When a seabed lander surfaces, the ship finds it by a radio beacon that stands above its upper ring. This part carries the beacon. Heights are from the ring's axis.

- The ring is a horizontal 6061 aluminium tube of 40 mm diameter; the joint to it is permanent.
- The beacon is a cylinder of 43 mm diameter and 610 mm length. Its foot is at 355 mm, and its lowest 100 mm must be held.
- An M6 bolt crosses the beacon 25 mm above its foot, in line with the ring's radius.
- In recovery the ship's side may push inward with 300 N on a guard ring at 643 mm.
- It is lowered to 6,000 m for five years, and must flood by itself.

Four are made a year.

A tube can be stand and socket in one. In 6061, 48 × 2 mm leaves a 44 mm bore, 1 mm over the beacon. It ends at 455 mm, which gives the 100 mm of hold.

The push bends it most just above the ring: 300 N × 623 mm on a section modulus of 3,190 mm³ is 59 MPa. Welding softens 6061 to a yield of roughly 110, so that holds.

The tube is sawn, then coped with a 40.25 mm cutter. Being wider than the ring, it straddles it, and its sides reach down to the ring's axis, which gives the weld more length against that push.

A 6.6 mm hole at 380 mm takes the beacon's bolt. The 6 mm flood hole at 60 mm is drilled along the ring's direction, so it lies on the neutral axis when the ship pushes.

The part in CadQuery (millimetres):

```python
"""Mast."""

import cadquery as cq

COPE_D = 40.25
BOW = 0.2  # what a ring's curve takes off a tube that meets it
FLOOD_D, FLOOD_FROM_END = 6, 60  # flood holes
MAST_D = 48
MAST_WALL = 2
MAST_L = 455
MAST_SOCKET = 100
M6_HOLE = 6.6
BEACON_CROSS = 25


def cross_hole(d, z, length, along="Y"):
    """A hole of diameter d straight through the z axis."""
    plane = "XZ" if along == "Y" else "YZ"
    return cq.Workplane(plane).center(0, z).circle(d / 2).extrude(length / 2, both=True)


result = (
    cq.Workplane("XY")
    .circle(MAST_D / 2)
    .circle(MAST_D / 2 - MAST_WALL)
    .extrude(MAST_L)
    .cut(cross_hole(COPE_D, BOW / 2, 2 * MAST_D, "Y"))
    .cut(cross_hole(M6_HOLE, MAST_L - MAST_SOCKET + BEACON_CROSS, 2 * MAST_D, "X"))
    .cut(cross_hole(FLOOD_D, FLOOD_FROM_END, 2 * MAST_D, "Y"))
)
```
